The dry hull of a tracked underwater pool cleaner carries everything else. x points forward, y left, z up from the pool floor; mm.

- 1,500 a year; 10 m deep in chlorinated, salted water.
- 12 mm axles at x ±135, z 95; collars seat at y ±130. One may take 260 N, 56.5 further out.
- Magnets drive the rear wheels: dry faces y ±107, wheel faces ±115.5, magnets out to radius 45. The wall between is unbroken and neither magnetic nor conducting. Pull 170 N.
- Keel plate: underside z 37, holes (±100, ±56), (±168, 0).
- Lid: seats at z 153 on a 3 mm silicone cord.
- Filters, 132 x 54, stand at x 0, y ±92.5.
- Side panels: inner face y ±128.5, holes x ±80, z 68 and 122.
- Tray: inner face z 17, holes (±160, ±92), (±60, ±28).
- End faces: inner face x ±201.5, holes y ±86, z 60 and 92.
- Coil cup: back at x 203.5, z 116, 14 mm stem, holes y ±52.

The wall between the magnets has to be thin, tight and non-conducting, and posts must grow from five sides. Injection moulded PP-GF30 gives all that in one piece and resists pool water.

Walls are 4 mm. The plan has two chambers and a waist 104 wide, so that the filters stand in the recesses. Floor ribs stiffen it against the water's pressure. They end 1 below the keel plate, which rests on six posts at z 37.

Each axle socket is blind. Six gussets tied by a ring hold it, and a tapered pad spreads a knock into the wall. All screw holes are blind too; caps over the tray's screws keep the floor closed. The only opening below the rim is the coil's port, an 18 mm bore for an O-ring.

The rim has a groove 4 wide and 2.3 deep, which squeezes the cord 23%, with 26 screw lugs outside it. Side features point straight along x or y, so four slides form them.

The part in CadQuery (millimetres):

```python
"""Hull."""

import math
import cadquery as cq

WHEELBASE = 270
AXLE_Z = 95
AXLE_X = WHEELBASE / 2
HUB_D = 20
AXLE_D = 12
AXLE_SHANK = 15
SOCKET_Y = 130
SOCKET_RING, SOCKET_PAD = (19, 21), (29, 0.4)  # a ring ties the socket's gussets, and a tapered pad round it spreads a knock into the wall
WALL = 3
PANEL = 2.5
BODY_Y = 131
FLOOR_Z = 14
BULGE_Z = 116
CLIP_Y = 86
CHANNEL_X = 204
STRIP_SCREW_Z = (60, 92)
PANEL_SCREWS = [(x * 80, AXLE_Z + z * 27) for x in (1, -1) for z in (1, -1)]
TRAY_SCREWS = [(x * a, y * b) for a, b in ((160, 92), (60, 28)) for x in (1, -1) for y in (1, -1)]
PILOT = 3.4
BOSS = 8.6
HULL_X, HULL_Y, RECESS_X, WAIST_Y, HULL_WALL = 189, 114, 81, 52, 4
HULL_BOTTOM, HULL_RIM, FLANGE_W, FLANGE_T, SCREW_LINE = 24, 153, 11.5, 4.5, 6.5
GROOVE_W = 4
GROOVE_DEPTH = 2.3
GASKET_LINE = -0.3
LID_SCREWS = [(HULL_X + SCREW_LINE, 33, 0), (HULL_X + SCREW_LINE, 100, 0), (AXLE_X + 35, HULL_Y + SCREW_LINE, 90), (AXLE_X - 35, HULL_Y + SCREW_LINE, 90),
              (RECESS_X - SCREW_LINE, 92, 180), (54, WAIST_Y + SCREW_LINE, 90), (0, WAIST_Y + SCREW_LINE, 90)]
CHASSIS_Z = 37
CHASSIS_SCREWS = [(100, 56), (-100, 56), (-100, -56), (100, -56), (168, 0), (-168, 0)]
NOSE_X = 203.5
NOSE_SCREW_Y = 52
STEM_D = 14
PORT_D = 18
PORT_DEPTH = 14.5


def revolved(*points):
    """A solid of revolution about z, through (r, z) points."""
    return cq.Workplane("XZ").polyline(points).close().revolve(360, (0, 0, 0), (0, 1, 0))


def post(d, height, lean=0.6):
    """A drafted boss or core pin, d across at z = 0; a negative height hangs down."""
    tip = d / 2 - abs(height) * math.tan(math.radians(lean))
    way = cq.Vector(0, 0, math.copysign(1, height))
    return cq.Workplane(obj=cq.Solid.makeCone(d / 2, tip, abs(height), cq.Vector(0, 0, 0), way))


def block(length, width, height, lean=0.6):
    """A drafted rib, pad or pocket that stands on z = 0; a negative height hangs down."""
    return cq.Workplane("XY" if height > 0 else "back").rect(length, width).extrude(abs(height), taper=lean)


def copies(tool, places):
    """The tool at each of the places."""
    return cq.Workplane().newObject([tool.val().moved(place) for place in places])


def fours(x, y):
    return [(x, y), (-x, y), (-x, -y), (x, -y)]


def at(x, y, z=0):
    return cq.Location((x, y, z))


def turned(angle):
    return cq.Location((0, 0, 0), (0, 0, 1), angle)


def level(z, spots):
    return [at(x, y, z) for x, y in spots]


def facing_x(x):
    """Seen from the front: its own x is y, its own y is z."""
    return cq.Plane((x, 0, 0), (0, 1, 0), (1, 0, 0)).location


def facing_y(y):
    """Seen from the left: its own x is -x, its own y is z."""
    return cq.Plane((0, y, 0), (-1, 0, 0), (0, 1, 0)).location


def waisted(half_x, half_y, recess_x, waist_y, outer_r, inner_r):
    """Two chambers and a waist; the filters stand in the recesses."""
    return (
        cq.Sketch()
        .rect(2 * half_x, 2 * half_y)
        .push([(0, half_y), (0, -half_y)])
        .rect(2 * recess_x, 2 * (half_y - waist_y), mode="s")
        .reset()
        .vertices("not (>Y or <Y)")
        .fillet(inner_r)
        .reset()
        .vertices(">Y or <Y")
        .fillet(outer_r)
        .reset()
    )


def hull_plan(grow, corner=10):
    return waisted(HULL_X + grow, HULL_Y + grow, RECESS_X - grow, WAIST_Y + grow, corner + grow, 16 - grow)


def hull_plate(z, grow, thickness):
    return cq.Workplane("XY", origin=(0, 0, z)).placeSketch(hull_plan(grow)).extrude(thickness)


def lid_screws():
    places = {(sx * x, sy * y): (way if sx > 0 else 180 - way) * sy for x, y, way in LID_SCREWS for sx, sy in fours(1, 1)}
    return [at(*spot) * turned(way) for spot, way in places.items()]


def hull_form(inset):
    return (
        cq.Workplane("back", origin=(0, 0, HULL_RIM))
        .placeSketch(hull_plan(-inset))
        .extrude(HULL_RIM - HULL_BOTTOM - inset, taper=0.6)
        .faces("<Z")
        .edges()
        .fillet(8 - inset)
    )


floor, under = HULL_BOTTOM + HULL_WALL, HULL_RIM - FLANGE_T
sides = [cq.Location((x, 0, AXLE_Z), (1, 0, 0), -90 * y) for x, y in fours(AXLE_X, 1)]
ends, nose = [turned(turn) * facing_x(HULL_X - 2) for turn in (0, 180)], facing_x(NOSE_X) * at(0, BULGE_Z)
strip_screws = [at(y * CLIP_Y, z) for y in (1, -1) for z in STRIP_SCREW_Z]
nose_screws = [at(y * NOSE_SCREW_Y, 0) for y in (1, -1)]

seat, throat = PORT_D / 2, STEM_D / 2 + 0.15
port = revolved((0, 0), (seat + 0.8, 0), (seat + 0.12, -2), (seat, -PORT_DEPTH), (throat + 0.06, -PORT_DEPTH), (throat, -PORT_DEPTH - 6), (0, -PORT_DEPTH - 6))

lug = post(BOSS, -10).union(block(SCREW_LINE + 2, 3, -10).translate((-SCREW_LINE / 2 - 1, 0, 0)))

# blind, with six gussets inside a ring
(inner, outer), pad, root, top = SOCKET_RING, HULL_Y + SOCKET_PAD[1], HULL_Y - 2, SOCKET_Y - 1
socket = (
    revolved((inner - 0.2, root), (SOCKET_PAD[0], root), (SOCKET_PAD[0], HULL_Y - 1), (outer + 3, pad), (outer + 0.2, pad), (outer, top), (inner, top))
    .union(post(HUB_D + 0.4, SOCKET_Y - root).translate((0, 0, root)))
    .union(copies(block(12, 3, top - root), [turned(60 * k) * at(14, 0, root) for k in range(6)]))
)
axle_bore = revolved((0, 0), (AXLE_D / 2 + 0.5, 0), (AXLE_D / 2, -0.5), (AXLE_D / 2, -AXLE_SHANK - 0.6), (0, -AXLE_SHANK - 0.6))

# floor ribs, posts of the chassis, and blind caps over the tray's screws
inside = (
    copies(block(2 * HULL_X, 3, CHASSIS_Z - floor), level(floor - 1, [(0, y) for y in (-74, -56, -28, 0, 28, 56, 74)]))
    .union(copies(block(3, 2 * HULL_Y, CHASSIS_Z - floor), level(floor - 1, [(x, 0) for x in (-AXLE_X, -35, 35, AXLE_X)])))
    .union(copies(post(BOSS + 0.4, CHASSIS_Z - floor + 1), level(floor - 1, CHASSIS_SCREWS)))
    .union(copies(post(BOSS + 1, 7), level(floor - 1, TRAY_SCREWS)))
    .intersect(hull_form(HULL_WALL / 2))
)

hull = hull_form(0).union(hull_plate(under, FLANGE_W, FLANGE_T))
hull = hull.union(copies(lug, [at(0, 0, under) * place for place in lid_screws()]))
hull = hull.union(copies(socket, sides))
hull = hull.union(copies(post(BOSS + 0.4, BODY_Y - PANEL - HULL_Y + 10), [turned(turn) * facing_y(HULL_Y - 10) * at(x, z) for turn in (0, 180) for x, z in PANEL_SCREWS]))

# posts of the end faces
hull = hull.union(copies(post(BOSS + 0.2, CHANNEL_X - PANEL - HULL_X + 2), [end * screw for end in ends for screw in strip_screws]))

# ribs of the ends and the waist
ribs = []
for place in lid_screws():
    x, y, _ = place.toTuple()[0]
    if abs(y) < HULL_Y - 30 or abs(x) > HULL_X:
        ribs.append(at(0, 0, under) * place * at(-3.5, 0))
hull = hull.union(copies(block(13, 3.9, HULL_BOTTOM + 16 - under, lean=0.55), ribs))

# port and posts of the coil's cup
cup = ends[0] * at(0, BULGE_Z)
hull = hull.union(copies(post(PORT_D + 6, NOSE_X - HULL_X + 2), [cup]))
hull = hull.union(copies(post(BOSS + 0.2, NOSE_X - HULL_X + 2), [cup * screw for screw in nose_screws]))

# posts of the tray; the middle one is the gate
for d, spots in ((BOSS + 0.2, TRAY_SCREWS), (5, [(0, 0)])):
    hull = hull.union(copies(post(d, FLOOR_Z + WALL - HULL_BOTTOM - 1), level(HULL_BOTTOM + 1, spots)))

# blind caps under the chassis screws
hull = hull.union(copies(post(BOSS, -3.6), level(HULL_BOTTOM + 1, CHASSIS_SCREWS)))

hull = hull.cut(hull_form(HULL_WALL)).union(inside)

# gasket groove
groove = hull_plate(HULL_RIM, GASKET_LINE + GROOVE_W / 2, -GROOVE_DEPTH).cut(hull_plate(HULL_RIM, GASKET_LINE - GROOVE_W / 2, -GROOVE_DEPTH))
hull = hull.cut(groove)

hull = hull.cut(copies(post(PILOT, -12.5, 0.3), [at(0, 0, HULL_RIM) * place for place in lid_screws()]))
hull = hull.cut(copies(post(PILOT, -11.8, 0.3), level(CHASSIS_Z, CHASSIS_SCREWS)))
hull = hull.cut(copies(post(PILOT, 14, 0.3), level(FLOOR_Z + WALL, TRAY_SCREWS)))
hull = hull.cut(copies(axle_bore, [side * at(0, 0, SOCKET_Y) for side in sides]))
hull = hull.cut(copies(post(PILOT, -21, 0.3), [turned(turn) * facing_y(BODY_Y - PANEL) * at(x, z) for turn in (0, 180) for x, z in PANEL_SCREWS]))
hull = hull.cut(copies(post(PILOT, -13, 0.3), [turned(turn) * facing_x(CHANNEL_X - PANEL) * screw for turn in (0, 180) for screw in strip_screws]))
hull = hull.cut(copies(port, [nose]))
hull = hull.cut(copies(post(PILOT, HULL_X - NOSE_X - 0.5, 0.3), [nose * screw for screw in nose_screws]))

result = hull
```
